An M12 inductive sensor has to be held beside a moving steel part on a pallet wrapping robot. The same holder serves twice in each machine, once on top of a deck at the steering crank and once hanging under a deck at the brake lever, which makes 400 a year. From the sensor's face and the deck's surface: the sensor's axis runs parallel to the deck, 14 mm off it, and the deck's two M5 threads are 42 mm behind the face, 15 mm to either side of the axis. The sensor has two thin nuts, 17 mm across flats. Its gap to the target must be adjustable, and its axis must shift 2 mm either way along the deck. The load is only vibration.

With vibration as the only load, a folded angle of 2 mm S235 is enough. It is laser-cut, bent once and zinc plated, and being symmetrical it serves both places.

The upright stands 20 mm behind the sensor's face and is 26 mm high. The sensor passes through a slot 12.3 mm high and 16.3 mm long, which gives the 2 mm of shift to either side. The gap is set with the two nuts, one on each face of the upright.

The foot points away from the target, so the screws stay within reach. It has two 5.5 mm holes 30 mm apart. The inside bend radius is kept to 2 mm: the nut's corners come down to 4.2 mm above the deck, and the bend ends at 4.

The model, in CadQuery:

```python
"""Corner bracket.

z = 0 is the deck's surface and y = 0 the back of the upright. The sensor's face lies at y = 22 and looks along +y.
"""

import cadquery as cq

CLEAR = {3: 3.4, 4: 4.5, 5: 5.5, 6: 6.6, 8: 9, 10: 11, 12: 13}
CORNER_SENSOR_H = 14
CORNER_BRACKET_T = 2
BRACKET_SCREWS = [(-15, -20), (15, -20)]

d = 12
height = CORNER_SENSOR_H
play = 2
t = CORNER_BRACKET_T

bracket = (
    cq.Workplane("YZ")
    .moveTo(-32, 0)
    .lineTo(-t, 0)
    .tangentArcPoint((t, 2 * t), relative=False)
    .lineTo(t, height + d)
    .lineTo(0, height + d)
    .lineTo(0, 2 * t)
    .tangentArcPoint((-t, t), relative=False)
    .lineTo(-32, t)
    .close()
    .extrude(23, both=True)
)

r = d / 2 + 0.15
window = (
    cq.Workplane("XZ")
    .center(0, height)
    .slot2D(2 * (r + play), 2 * r)
    .extrude(30, both=True)
)
holes = (
    cq.Workplane("XY")
    .pushPoints(BRACKET_SCREWS)
    .circle(CLEAR[5] / 2)
    .extrude(4, both=True)
)

result = bracket.cut(window).cut(holes)
```
